- Needed: 60 a year.
- It presses the top of a rubber skirt against the inside of a steel hood, round a concrete-breaking water jet.
- Stack from outside: 4 mm steel panel, 6 mm rubber, then this part.
- Four M6 × 16 screws come from outside, in a row 125 mm apart, through 6.6 mm holes in panel and rubber. Nobody can hold a spanner inside.
- The rubber overlaps the panel by 34 mm, and the screws sit at the middle of the overlap.
- The skirt drags over rubble and is replaced often, so the screws must still come out after months in spray and grit.

With no access from inside, the strip has to be clamp bar and nut in one. It is a flat bar with four M6 threads at 125 mm spacing.

Thickness follows from the screws: 16 mm less 4 mm of panel and 6 mm of rubber leaves 6 mm, so a 6 mm strip uses all of the thread and no screw end sticks out into the rubble. The same 6 mm keeps the bar stiff between screws, so the rubber is held along the whole row.

It is 20 mm wide, inside the 34 mm overlap, and 393 mm long, which puts 9 mm beyond the end holes. Corners are rounded to 3 mm so they don't cut the rubber. I laser-cut it from stainless 304 and tap the holes; plain steel threads would rust in this place. Stainless alone doesn't make sure that the screws come out again: dry stainless screws gall and seize in stainless threads, and grit packs into any gap. So at the first fitting and at every change of skirt, clean the threads and set each screw with medium-strength thread-locker, which smooths the way in, fills the thread against water and grit, and still lets go to a hand key. The laser cuts the holes at 5 mm, the tapping size for M6 × 1, and the model shows them like that, before the tap. Holes of 6 mm, as wide as the screw, would leave the tap nothing to cut.

CAD program (OpenSCAD, mm):

```openscad
// Skirt strip.

$fn = 96;

function row(first, step, count) = [for (k = [0 : count - 1]) first + k * step];

SKIRT_T = 6;
SKIRT_SCREWS = row(-1395, 125, 4);

screws = SKIRT_SCREWS;
hole = 5;  // to be tapped M6
t = SKIRT_T;

first = screws[0];
last = screws[len(screws) - 1];

module rectangle_rounded(w, h, r) {
    offset(r = r)
        square([w - 2 * r, h - 2 * r], center = true);
}

module discs(d, points) {
    for (p = points)
        translate(p)
            circle(d = d);
}

linear_extrude(height = t, center = true)
    difference() {
        translate([(first + last) / 2, 0])
            rectangle_rounded(last - first + 18, 20, 3);
        discs(hole, [for (x = screws) [x, 0]]);
    }
```
